The service panel of an oven, a sheet of 327 × 397 × 1 mm that weighs 1.1 kg with its latch, is taken off by hand, and this part on its inner face has to hold its lower edge to the cabinet without a tool. That face leans on an upright sill, 1 thick and 369 long, whose upper edge lies 6.5 above the panel's lower edge; the panel is set in tilted, up to 9 too high, and then lowered, and has a gap of 1.5 all round in its opening. Measured from the sill's upper edge and the panel's inner face, louvres begin 45 up and wiring 15 inward. Yearly need: 2,000.

Lowering the panel should be all that it takes to hold its foot. So the hook is a strip with one bend: a foot 16 high, spot-welded flat on the panel, and a tip 10 long that leans inward by 30° and reaches 6 down behind the sill. Tilted and lifted by 9, the panel comes free.

The slope makes it a wedge. At the nominal height it clears the sill by 0.4; when the panel has sunk 0.8 it is tight, which is within the gap of 1.5, so the panel never sits on the edge of its opening. Its weight of 11 N then pulls the foot of the panel against the sill with up to 11 / tan 30° = 19 N, less friction.

For such forces 1 mm DC01 steel is ample, and it spot-welds well to a steel panel. The strip is 200 long, laser-cut, bent once and powder-coated together with the panel.

The part in OpenSCAD (millimetres):

```openscad
// Panel hook. Spot-welded inside the service panel; wedges over the sill.
// y points up, z inward from the panel's inner face. The origin, where the backs of
// foot and tip would meet in a sharp corner, lies 2.5 above the sill's upper edge,
// and so 9 above the panel's lower edge.

$fn = 96;

SHEET = 1;
BEND_R = 1.5;
HOOK_L = 200;
HOOK_FOOT = 16;
HOOK_TIP = 10;
HOOK_ANGLE = 30;

// Points of a bend about centre c, from angle a0 to a1
function arc(c, r, a0, a1) =
    let (n = ceil($fn * abs(a1 - a0) / 360))
    [for (i = [0 : n]) let (a = a0 + (a1 - a0) * i / n) c + r * [cos(a), sin(a)]];

// Section of bent sheet: the foot lies along +x, the tip rises by angle on the
// other side of the origin, with the metal above both.
module strip(tip, foot, angle, t, r = BEND_R) {
    tip_end = tip * [-cos(angle), sin(angle)];
    tip_normal = [sin(angle), cos(angle)];
    bend = (r + t) * [tan(angle / 2), 1];

    polygon(concat(
        [tip_end],
        arc(bend, r + t, 270 - angle, 270),
        [[foot, 0], [foot, t]],
        arc(bend, r, 270, 270 - angle),
        [tip_end + t * tip_normal]
    ));
}

rotate([90, 0, 90])
    linear_extrude(height = HOOK_L, center = true)
        strip(HOOK_TIP, HOOK_FOOT, HOOK_ANGLE, SHEET);
```
